For a few microseconds at the start of each surge, this part carries the ignition pulse from a circuit board into a spark gap that vents along its cap's thread. It stands on a flat stainless tab, 3.4 mm wide, whose upper face is the datum. An insulating bush, 7.8 mm long with a 1.6 mm bore and a 3.6 mm nose, surrounds it and must press it onto the tab. Both go in together through an M5 tapped hole, 4.1 mm clear. The board is 1.6 mm thick, its top 10.9 mm above the datum, and the part is soldered into its 1.8 mm hole. 30,000 a year are needed.

The part needs a foot for the bush to press on and a solderable tail, which makes it a small rivet. I head it from C260 brass wire, which forms easily, and tin it for soldering.

The head is 3.0 mm across. It passes the 4.1 mm hole, stays within the bush's 3.6 mm nose, and gives the nose a shoulder 0.7 mm wide all round. At 0.8 mm thick it takes 3.2 mm of wire, 2.1 diameters, which one blow can upset.

The 1.5 mm shank slides through the 1.6 mm bore and the board's hole. Overall length is 11.9 mm, so 1.0 mm stands above the board for the solder joint.

The model, in CadQuery:

```python
"""Trigger contact."""

import cadquery as cq

GAP_Z = 37.8
TRIGGER_T = 0.5
TRIGGER_TAB_R = 7.4
BOARD_Z = 55
BOARD_T = 1.6
BOARD_TOP = BOARD_Z + BOARD_T
CONTACT_D = 1.5
CONTACT_HEAD = (3, 0.8)
CONTACT_Z = GAP_Z + TRIGGER_TAB_R + TRIGGER_T

result = (
    cq.Workplane("XY")
    .circle(CONTACT_HEAD[0] / 2)
    .extrude(CONTACT_HEAD[1])
    .union(cq.Workplane("XY").circle(CONTACT_D / 2).extrude(BOARD_TOP + 1 - CONTACT_Z))
)
```
